Users lift the robot's hood from behind, and at present there is nothing to hold. We want a grip for four fingers that a newcomer finds at once.

It goes on the ABS hood's sloping tail, which falls at 35° to the hood's rim. Between a touch screen's bezel and the hood's lower edge a flat strip 21 mm wide is free, and the grip may not cover either. The hinge is 660 mm away. A gas spring helps, so 10 N m is left to lift, or 15 N at the grip. Count on a 150 N yank from an impatient user, with wet gloves. The strip's back can be reached only from below, with the hood open. 300 a year.

Three hundred small pieces do not pay for a mould, so the grip is printed in ABS, the hood's own material, and glued on. Yellow makes it easy to find.

It is a hook, 90 mm long for four fingers coming from below. Its flat foot, 14 mm wide, 6 mm thick and 230 mm long, gives 3,220 mm² of glue. From it rises a 6 mm web at the bezel's side, and on top of that a 5 mm flange, parallel to the foot, reaches 11 mm toward the hood's lower edge with 20 mm free beneath it for gloved fingers. A plain lip that leans 14° toward the lower edge would not hold wet gloves: the shut hood's rim climbs 11° toward the back, so the tail lies at 24° to the level and such a lip's face only 38° from plumb, and a straight pull upward would need a friction of tan 52° = 1.3, where wet gloves give about 0.3. Under the flange the same pull draws the fingers in toward the web. Over all the hook is 17 mm wide, which fits the 21 mm strip.

The yank bends the web at its root, where the section modulus is 90 x 6² / 6 = 540 mm³. It has a lever of up to 25 mm, which gives 150 N x 25 mm / 540 mm³ = 6.9 MPa, so the hook is printed lying on its bezel side, with its layers running up the web. The flange, pulled at its tip, sees 150 N x 11 mm / (90 x 5² / 6 mm³) = 4.4 MPa across the layers. Over the glue the lever is up to 28 mm. That gives at most 150 N x 28 mm / 540 mm³ = 7.8 MPa in the foot, which printed ABS bears even across its layers, and 150 N x 28 mm / (90 x 14² / 6 mm³) = 1.4 MPa at the glue's edge, which a structural acrylic glue holds.

The long foot is for the hood's sake. Between the screen's opening, 201 mm wide, and the free lower edge, the hood's wall is a strip of only 24 x 3 mm. Beside a foot only 90 mm long, the yank would bend it by 75 N x 55 mm / 2 / (24 x 3² / 6 mm³) = 57 MPa, and ABS yields at about 40. The long foot reaches past the opening's corners. Its 14 x 6 mm, glued to the strip, raise the 36 mm³ to 215 mm³, which leaves 10 MPa, and about as much again in twist. A 3 mm radius at the web's root and rounded tips keep the hook easy on the hand and its web free of a sharp notch.

CAD program (CadQuery, mm):

```python
"""Hood grip."""

import cadquery as cq

# The foot reaches past the corners of the screen's opening and stiffens the hood there
foot = cq.Workplane("YZ", origin=(-115, 0, 0)).moveTo(0, 3).rect(14, 6).extrude(230)

# The hook, open toward the hood's lower edge; printed lying on its bezel side (-y)
hook = (
    cq.Workplane("YZ", origin=(-45, 0, 0))
    .polyline([(-7, 0), (7, 0), (7, 6), (-1, 6), (-1, 26), (10, 26), (10, 31), (-7, 31)])
    .close()
    .extrude(90)
    .edges(cq.selectors.BoxSelector((-1, -2, 5), (1, 0, 27)))
    .fillet(3)
    .edges("|X and >Y")
    .fillet(2)
    .edges("<Y and >Z")
    .fillet(1)
)

result = foot.union(hook)
```
